A toothed belt turns round a loose wheel at the far end of each drive. This part holds the wheel, and is shifted to tension the belt. Heights are from the upper face of the drive's floor.

- The wheel runs on two bearings 5 x 11 x 5, at heights 2 to 7 and 12 to 17. Their inner rings are 6.9 across.
- The wheel's ends lie at 0.5 and 18.5, each with a recess 13 wide round its bearing.
- A carriage passes at height 19.
- The floor is 3 or 9 thick, with a slot 5.3 wide and 13.3 long. Only its underside can be reached with a spanner, and 20 is free below.
- The belt pulls sideways at height 9.5: 74 N at rest, from two strands of 37 N, and up to 137 N when the motor draws the carriage toward the wheel with its rated 63 N, since each strand then gains up to half of that.
- The part must not turn while it is being locked.
- 900 a year, all alike.

Everything here is round except the means against turning, so I turn it and mill two flats. The flats are 5.2 apart on an 8 mm neck and slide in the 5.3 slot. The neck is 2.5 long, so it stays inside even the 3 mm floor.

Below it an M5 stud reaches 15 down: 9 of floor, 5 of nut and 1 to spare. Tightened to 3 N m, it clamps with about 3 / (0.2 × 0.005) = 3,000 N, and friction then holds some 450 N against the belt's 137 N. That preload is why I use 42CrMo4.

The 12 mm collar sits on the floor inside the wheel's recess. A 6.8 step on it touches only the bearing's inner ring. The journal is 5 mm; at its root the belt gives 137 × 7.5 / 12.3 = 84 MPa. A circlip groove at height 17 keeps the bearings on, and the end stops at 18.7, under the carriage.

The part in CadQuery (millimetres):

```python
"""Idler axle."""

import cadquery as cq

PITCH = {2: 0.4, 3: 0.5, 4: 0.7, 5: 0.8, 6: 1.0}
RELIEF = 1.3  # width of the groove behind a turned thread
BELT_W = 15
BEARING_BORE = 5
CLIP_GROOVE = 4.8
CLIP_SLOT = 0.7
NECK_D, NECK_L, NECK_FLATS, AXLE_STUD = 8, 2.5, 5.2, 15  # the slot keeps the idler's axle from turning under its nut


def stud(d, length):
    """The half section of a threaded end below z = 0, from its tip to the relief at its shoulder."""
    root = d / 2 - 0.7 * PITCH[d]
    return [(0, -length), (d / 2 - 0.5, -length), (d / 2, 0.5 - length), (d / 2, -RELIEF), (root, -RELIEF), (root, 0)]


IDLER_AXLE = [*[(r, z - NECK_L) for r, z in stud(5, AXLE_STUD - NECK_L)], (NECK_D / 2, -NECK_L), (NECK_D / 2, 0),
              (6, 0), (6, 1.5), (3.4, 1.5), (3.4, 2), (BEARING_BORE / 2, 2), (BEARING_BORE / 2, 2 + BELT_W),
              (CLIP_GROOVE / 2, 2 + BELT_W), (CLIP_GROOVE / 2, 2 + BELT_W + CLIP_SLOT), (BEARING_BORE / 2, 2 + BELT_W + CLIP_SLOT),
              (BEARING_BORE / 2, 3.4 + BELT_W), (2.2, 3.7 + BELT_W), (0, 3.7 + BELT_W)]


def make_idler_axle():
    """M5 stud, neck with two flats, collar, bearing journal and the groove of a DIN 471 circlip."""
    axle = cq.Workplane("XZ").polyline(IDLER_AXLE).close().revolve(360, (0, 0), (0, 1))
    flats = (
        cq.Workplane("XY")
        .rarray(1, NECK_FLATS + NECK_D, 1, 2)
        .rect(2 * NECK_D, NECK_D)
        .extrude(-NECK_L)
    )
    return axle.cut(flats)


result = make_idler_axle()
```
